Join a robot's gripper to its wrist. Zero is the wrist's output face on the roll axis, with plus forward; the fingers move along y.

The wrist has a 42 mm pilot bore 3.2 mm deep, four M5 threads on a 50 mm circle at 65, 115, 245 and 295 degrees from y, and a 4.05 mm dowel hole at y = 25.

A ball screw comes from behind. Its bearing flange is 32 mm in diameter, from 0 to +8, with M3 threads at (±11.5, ±6). Its 19.5 mm nut comes back to +9.4, and the crosshead on it to +23.9. Two side plates, 6.8 mm thick and 78 mm wide at their rear edge, carry the fingers. Their inner faces are 11.2 mm either side of the axis and their rear edges lie at +11.

Closing presses the plates backward with up to 3.3 kN in all. A level load adds 32 N m of bending. A 1.4 mm camera lead leaves the middle sideways, toward -z. The camera sits on the outside of the plate on that side, held by two M4 screws; its foot is 18 mm wide and begins at +11. The gripper must come off whole. Output: 60 a year.

I mill it from one 6061 block in three set-ups. At the back a 41.97 mm pilot and a 60 mm flange, 6 mm thick, meet the wrist. In front a block of 78 x 22.4 mm fills the space between the side plates and ends at +21, about 3 mm short of the crosshead.

The closing thrust should not hang on the plates' screws, which pass clearance holes. So between flange and block I leave a shoulder, 42 x 36 mm, whose face at +11 meets the plates' rear edges. The 3.3 kN goes straight into it. Four M5 threads through the block hold the plates from both sides.

The ball screw's flange drops into a 32.05 mm seat, with four screws from the front, and a 20.5 mm bore ahead of it lets the nut come back. The wrist screws lie outside the plates, so a key reaches the two at 65 and 115 degrees with the gripper complete. The camera's foot covers the heads of the other two by 2.7 mm, so as drawn the gripper does not come off quite whole: the camera must come off first, by its two M4 screws. Fingers, plates and ball screw then come away in one piece. To meet the need, the camera must stand on two spacers, 12 mm across and 10 mm long, with M4 x 20 screws and 10 mm more lead. Its foot then lies 11.2 + 6.8 + 10 = 28 mm from the axis, while the heads end at 26.9 mm, so a long key passes under it to the other two, and only the lead has to be unplugged. One dowel fixes the angle. A 4 mm slot from the middle of the rear face to its edge lets the camera lead out.

The part in build123d (millimetres):

```python
"""Gripper base. x runs forward along the roll axis; the wrist's output face, the brief's zero, lies at x = 99."""

from math import acos, cos, radians, sin, tan
from build123d import *

TOOL_X, TOOL_FLANGE, TOOL_CIRCLE, TOOL_ANGLES, TOOL_PILOT = 99, (60, 105), 50, (65, 115, 245, 295), 42  # the screws stand clear of the cheeks (the side plates), so that the gripper comes off in one piece once its camera is off
PALM_X = (110, 120)
PALM_H = 11.2
CHEEK = 6.8
CHEEK_SCREWS = (23.5, 34)
NUT_D = 19.5
SPINDLE_FLANGE = (32, 107)
SPINDLE_SCREWS = [(x, y) for x in (-11.5, 11.5) for y in (-6, 6)]
CLEAR = {3: 3.4, 4: 4.5, 5: 5.5, 6: 6.6, 8: 9}
LEAD_IN = 0.5
CUT = Mode.SUBTRACT
PIN_FIT = 0.03
XY = Plane.XY
YZ = Plane.YZ
MIDDLE = ((0, 0),)


def polar(r, angle, at=(0, 0)):
    return at[0] + r * cos(radians(angle)), at[1] + r * sin(radians(angle))


def outline(points, r=0):
    """A polygon with round corners; a point's third number is its own radius."""
    edges, ends = [], []
    for k, point in enumerate(points):
        before, here, after = (Vector(*p[:2]) for p in (points[k - 1], point, points[(k + 1) % len(points)]))
        radius, u, v = point[2] if len(point) > 2 else r, (before - here).normalized(), (after - here).normalized()
        half = acos(u.dot(v)) / 2
        ends.append((here + u * (radius / tan(half)), here + (u + v).normalized() * (radius / sin(half) - radius), here + v * (radius / tan(half)), radius))
    for k, (a, middle, b, radius) in enumerate(ends):
        if (a - ends[k - 1][2]).length > 1e-6:
            edges.append(Edge.make_line(ends[k - 1][2], a))
        if radius:
            edges.append(Edge.make_three_point_arc(a, middle, b))
    face = Face(Wire(edges))
    return face if face.normal_at().Z > 0 else -face


def rectangle(x0, x1, y0, y1, r=0):
    return outline([(x0, y0), (x1, y0), (x1, y1), (x0, y1)], r)


def disc(d, at=(0, 0)):
    return Face(Wire.make_circle(d / 2, Plane((*at, 0))))


def pad(face, z0, z1, on=XY, mode=Mode.ADD, bevel=(0, 0)):
    """Extrudes a sketch from z0 to z1; bevel breaks the edges of the lower and the upper end."""
    low, high = sorted((z0, z1))
    solids = []
    for one in face.faces():
        solid = Solid.extrude(Pos(0, 0, low) * one, (0, 0, high - low))
        for size, end in zip(bevel, (0, -1)):
            if size:
                solid = solid.chamfer(size, None, solid.faces().sort_by(Axis.Z)[end].outer_wire().edges())
        solids.append(on * solid)
    add(solids, mode=mode)


def pocket(face, z0, z1, on=XY):
    pad(face, z0, z1, on, CUT)


def boss(d, z0, z1, at=MIDDLE, on=XY, mode=Mode.ADD):
    with Locations(*(on.location * Pos(x, y, (z0 + z1) / 2) for x, y in at)):
        Cylinder(d / 2, abs(z1 - z0), mode=mode)


def holes(d, z0, z1, at=MIDDLE, on=XY):
    boss(d, z0, z1, at, on, CUT)


def spun(points, at=MIDDLE, on=XY, mode=Mode.ADD):
    solid = Solid.revolve(Face(Wire.make_polygon([(r, 0, z) for r, z in points])), 360, Axis.Z)
    add([on * (Pos(x, y) * solid) for x, y in at], mode=mode)


def seat(d, mouth, floor, at=MIDDLE, on=XY):
    """A bore with a lead-in at its mouth."""
    lead = mouth + LEAD_IN * (1 if floor > mouth else -1)
    spun([(0, mouth), (d / 2 + LEAD_IN, mouth), (d / 2, lead), (d / 2, floor), (0, floor)], at, on, CUT)


def tool_screws():
    return [polar(TOOL_CIRCLE / 2, a) for a in TOOL_ANGLES]


def cheek_screws():
    return [(sum(PALM_X) / 2, side * y) for y in CHEEK_SCREWS for side in (-1, 1)]


(d, flange), dowel = TOOL_FLANGE, [(TOOL_CIRCLE / 2, 0)]
with BuildPart() as part:
    pad(disc(TOOL_PILOT - 0.03), TOOL_X - 3, TOOL_X, YZ, bevel=(LEAD_IN, 0))
    boss(d, TOOL_X, flange, on=YZ)
    pad(rectangle(-21, 21, -PALM_H - CHEEK, PALM_H + CHEEK, 4), flange, PALM_X[0], YZ)  # the cheeks bear on it when the fingers grip
    pad(rectangle(-39, 39, -PALM_H, PALM_H), flange, PALM_X[1], YZ)
    seat(SPINDLE_FLANGE[0] + 0.05, TOOL_X - 3, SPINDLE_FLANGE[1], on=YZ)
    pocket(rectangle(-2, 2, -d, 0), TOOL_X - 3, TOOL_X + 3, YZ)  # for the camera's lead
    holes(NUT_D + 1, SPINDLE_FLANGE[1], PALM_X[1], on=YZ)
    holes(CLEAR[3], SPINDLE_FLANGE[1], PALM_X[1], SPINDLE_SCREWS, YZ)
    holes(CLEAR[5], TOOL_X, flange, tool_screws(), YZ)
    holes(4 - PIN_FIT, TOOL_X, flange, dowel, YZ)
    holes(5, -PALM_H, PALM_H, cheek_screws())

result = part.part
```
